The bell is the turning top of a drone's outrunner motor: it carries the magnets round the windings, drives the propeller, and has to move cooling air, at up to 6,200 rpm and 3.5 N m with 110 N of lift. Taking depths down from the face on which the propeller hub sits, the magnet ring (66.6 mm bore, 69.4 mm outside) has its upper end at 6 mm, its magnets and the windings' core end at 9 mm, the windings (58 mm across) and their post reach up to 6 mm, the upper bearing's inner ring, 10 mm in bore, must be pressed on at 7 mm inside a 19 mm wide hole in that post, and a 10.04 mm shaft seat is pressed in from above. The hub is held by four M3 screws on a 20 mm circle that reach 4.65 mm below the face; air can enter from below through the windings, and 1,800 bells are needed a year.

Everything here must run true to one axis, so I turn the bell from 6061-T6 bar, with the magnet ring's spigot and the shaft's bore cut in one chucking.

The top is 5 mm thick. That gives the hub screws thread for their whole 4.65 mm and leaves 1 mm above the windings. In the middle a 13 mm boss reaches down to 7 mm, inside the post, and presses on the bearing's inner ring alone.

For cooling, twelve channels 8 mm wide are milled into the underside, leaving a 2.5 mm closed top. They run out through the rim above the magnet ring and act as a radial fan that draws air up through the windings.

The channels also cut the spigot, which leaves about 113 mm of its circumference, 2.1 mm high beside its chamfer, for the bond. At 3.5 N m the glue sees 105 N / 237 mm² = 0.4 MPa.

The model, in build123d:

```python
"""Motor bell. z points up, and the face for the propeller hub lies at z = BELL_TOP: a depth of 6 mm below it is z = 36."""

from math import cos, radians, sin
from build123d import *

MOTOR_D = 69.4
STATOR_Z = 18
STATOR_H = 15
BEARING_ID = 10
BEARING_W = 6
BEARING_Z = (11, 29)
RING_TOP, RING_BORE, BELL_TOP, BELL_WEB, BELL_ROOF = 36, 66.6, 42, 2.5, 37
FAN_COUNT = 12
FAN_W = 8
FAN_R = 19
BEARING_TOP = BEARING_Z[1] + BEARING_W
RETAINER_D = 13
HUB_CIRCLE = 20
ON = (Align.CENTER, Align.CENTER, Align.MIN)


def swung(point, angle):
    c, s = cos(radians(angle)), sin(radians(angle))
    return point[0] * c - point[1] * s, point[0] * s + point[1] * c


def spun(profile):
    """A solid of revolution about z from (radius, z) corners."""
    return Solid.revolve(Face(Wire.make_polygon([(r, 0, z) for r, z in profile])), 360, Axis.Z)


def revolved(profile):
    with BuildPart() as part:
        with BuildSketch(Plane.XZ):
            Polygon(*profile, align=None)
        revolve(axis=Axis.Z)
    return part.part


HUB_SCREWS = [swung((HUB_CIRCLE / 2, 0), 45 + 90 * i) for i in range(4)]
SPIGOT_R, SPIGOT_Z = RING_BORE / 2 - 0.02, STATOR_Z + STATOR_H + 0.5
BELL = [(BEARING_ID / 2, SPIGOT_Z), (SPIGOT_R - 0.4, SPIGOT_Z), (SPIGOT_R, SPIGOT_Z + 0.4), (SPIGOT_R, RING_TOP), (MOTOR_D / 2, RING_TOP),
        (MOTOR_D / 2, BELL_TOP - 1.5), (MOTOR_D / 2 - 1.5, BELL_TOP), (BEARING_ID / 2 + 0.5, BELL_TOP), (BEARING_ID / 2, BELL_TOP - 0.5)]
BELL_ROOM = SPIGOT_R - 1.8

with BuildPart() as part:
    add(revolved(BELL))
    add(spun([(0, SPIGOT_Z), (BELL_ROOM, SPIGOT_Z), (BELL_ROOM, BELL_ROOF), (RETAINER_D / 2, BELL_ROOF), (RETAINER_D / 2, BEARING_TOP), (0, BEARING_TOP)]), mode=Mode.SUBTRACT)
    with BuildSketch(Plane.XY.offset(SPIGOT_Z)):
        with PolarLocations(FAN_R + 10, FAN_COUNT):
            SlotCenterToCenter(20, FAN_W)
    extrude(amount=BELL_TOP - BELL_WEB - SPIGOT_Z, mode=Mode.SUBTRACT)
    with Locations(*HUB_SCREWS):
        Cylinder(1.5, BELL_TOP, align=ON, mode=Mode.SUBTRACT)

result = part.part
```
